- Job: seat a small wheel gearmotor on the flat side plate of a table-top robot.
- Datum: the wheel shaft's axis; x runs up along the unit towards its motor.
- Gearmotor: housing from x = -11.3 to 25.6, 22.4 wide. On the face to be seated it has a 5.4 shaft end 9.1 long, a locating pip 4 across and 1.5 high at x = 11, and strap hooks 0.6 high from x = 30 to 32. Two M3 screws pass right through at (20.6, ±8.75).
- Side plate: flat, with holes only for the shaft and the two screws.
- Load: up to 25 N upwards at the wheel, 36 outboard of the seated face, which tips the housing's upper end inwards; 0.078 N m of wheel torque.
- Indoors, dry. 400 a year.

The gearmotor can't sit straight on the side plate, because its pip and strap hooks stand proud and the plate has no holes for them. A 3 mm spacer plate swallows the 1.5 mm pip and holds the hooks 2.4 mm off the side.

It is flat and has only round holes, so I laser it from 3 mm acrylic. The pip's hole is 4.5 mm, 0.25 mm clear all round; the closer 3.2 mm screw holes locate the pad. The shaft's hole is 7.4 mm, which leaves 1 mm all round the turning shaft.

The wheel load presses the housing's upper end against the pad. The pad therefore runs 1 mm past that end, to x = 26.6, and still stops 3.4 mm short of the hooks. It is 26 mm wide, 1.8 mm more than the housing on each side, so the whole face bears.

CAD program (CadQuery, mm):

```python
"""Motor pad. Seats a TT gearmotor on its whole face, and clears its pip"""

import cadquery as cq

SHEET = 3
PLAY = 0.25                                 # all round the pip
CORNER = 1
M3_HOLE = 3.2
GEARBOX_NOSE = 11.3
GEARBOX_BACK = 25.6
SHAFT_D = 5.4
GEARBOX_HOLES = [(20.6, 8.75), (20.6, -8.75)]
PIP_AT, PIP_D, MOTOR_PAD_WIDTH = 11, 4, 26

pad = (
    cq.Workplane("XY")
    .box(GEARBOX_NOSE + GEARBOX_BACK + CORNER, MOTOR_PAD_WIDTH, SHEET, centered=(False, True, True))
    .translate((-GEARBOX_NOSE, 0, 0))
    .edges("|Z").fillet(2)
)
holes = (
    cq.Workplane("XY")
    .circle(SHAFT_D / 2 + 1)
    .moveTo(PIP_AT, 0).circle((PIP_D + 2 * PLAY) / 2)
    .pushPoints(GEARBOX_HOLES).circle(M3_HOLE / 2)
    .extrude(SHEET, both=True)
)

result = pad.cut(holes)
```
